A floor-cleaning robot of 275 kg rests in front on one swivel castor. This part joins the castor and two bumper guides to the frame. Dimensions are from the castor's swivel axis.

- Frame: two upright steel rails, 6 mm thick, with outer faces 90 mm to either side. Their lower edges rest on this part from 33 to 83 mm behind the axis.
- Castor below: four M8 screws, 80 mm across by 60 mm along, through its 3 mm plate.
- Bumper guides below: two blocks 40 mm wide, centred 125 mm to either side, from 43 mm ahead to 32 mm behind. Each has four M6 screws from below, 12 mm either side of its centre, 27 mm ahead and 15 mm behind.
- A cable bundle is tied on each side, 162 mm out and 3 mm ahead.
- Load: 1.65 kN upward from the castor wheel, up to 38 mm ahead of the axis.
- Wet floors, detergent. 300 a year.

Everything bolts on from below and the rails stand on top, so one flat plate does the job. It is laser-cut from 8 mm S235, welded to the rails and powder coated.

The worst case is the castor turned forward. The load then acts 38 + 33 = 71 mm ahead of the rails, where the plate is 180 mm wide less two 8 mm screw holes: 1,650 × 71 / (164 × 8² / 6) = 67 MPa, well under the steel's 235.

The 8 mm also gives the M8 and M6 screws full threads in the plate itself, so no nuts are needed on top.

The outline is 364 mm wide over the guide blocks and narrows to 180 mm, flush with the rails' outer faces. Corners are rounded at 10 mm. A pair of 8.5 mm holes on each side takes the cable tie.

The model, in build123d:

```python
"""Nose plate. The nose points to -y and z is the height above the floor; the castor's swivel axis stands at x = 0, y = -505."""

from build123d import *

SIDES = (1, -1)  # left, right
AFT = (0, 1, 0)
HANGING = (Align.CENTER, Align.CENTER, Align.MAX)


def facing(point, way, x_dir=None):
    """A place at point whose z axis looks along way."""
    return Plane(point, x_dir or ((0, 0, 1) if abs(Vector(way).X) > 0.99 else (1, 0, 0)), way).location


def grid(xs, ys, z=0):
    return [Pos(x, y, z) for x in xs for y in ys]


def within(frames, places):
    return [frame * place for frame in frames for place in places]


def lifted(places, by):
    return within(places, [Pos(0, 0, by)])


def symmetric(half):
    return half + [(-u, v) for u, v in reversed(half)]


FLIP = Rot(180, 0, 0)
GUIDE = (40, 60)
GUIDES = [facing((s * 125, -548, 82), AFT) for s in SIDES]  # each place's own z runs aft, from the front of its guide block
RAIL_X, RAIL_T = 84, 6
NOSE_T, NOSE = 8, symmetric([(110, -558), (146, -540), (182, -516), (182, -488), (150, -478), (RAIL_X + RAIL_T, -474), (RAIL_X + RAIL_T, -422)])
CASTOR_H = 128
CASTOR_AT = Pos(0, -505, CASTOR_H)
CASTOR_HOLES = within(grid((-40, 40), (-30, 30), -3), [FLIP])  # castor plate, holes 80 x 60
GUIDE_TOP = CASTOR_H - GUIDES[0].position.Z
GUIDE_HOLES = [facing((x, GUIDE[1] - GUIDE_TOP, z), AFT) for x in (-12, 12) for z in (16, 58)]
NOSE_TIES = within(grid((162, -162), (-508,), CASTOR_H), [FLIP])


def drill(places, d, depth=20, above=0):
    """Holes down from each place."""
    with Locations(*lifted(places, above)):
        Cylinder(d / 2, depth + above, align=HANGING, mode=Mode.SUBTRACT)


def outline(points, radius=0, plane=Plane.XY):
    """A polygon with rounded corners."""
    if sum(a[0] * b[1] - a[1] * b[0] for a, b in zip(points, points[1:] + points[:1])) < 0:
        points = points[::-1]
    with BuildSketch(plane, mode=Mode.PRIVATE) as sketch:
        Polygon(*points, align=None)
        if radius:
            fillet(sketch.vertices(), radius)
    return sketch.sketch


with BuildPart() as nose:
    extrude(outline(NOSE, 10, Plane.XY.offset(CASTOR_H)), NOSE_T)
    drill(within([CASTOR_AT], CASTOR_HOLES), 8)
    drill(within(GUIDES, GUIDE_HOLES), 6, 70)
    drill(within(NOSE_TIES, grid((-NOSE_T, NOSE_T), (0,))), 8.5)  # for cable ties

result = nose.part
```
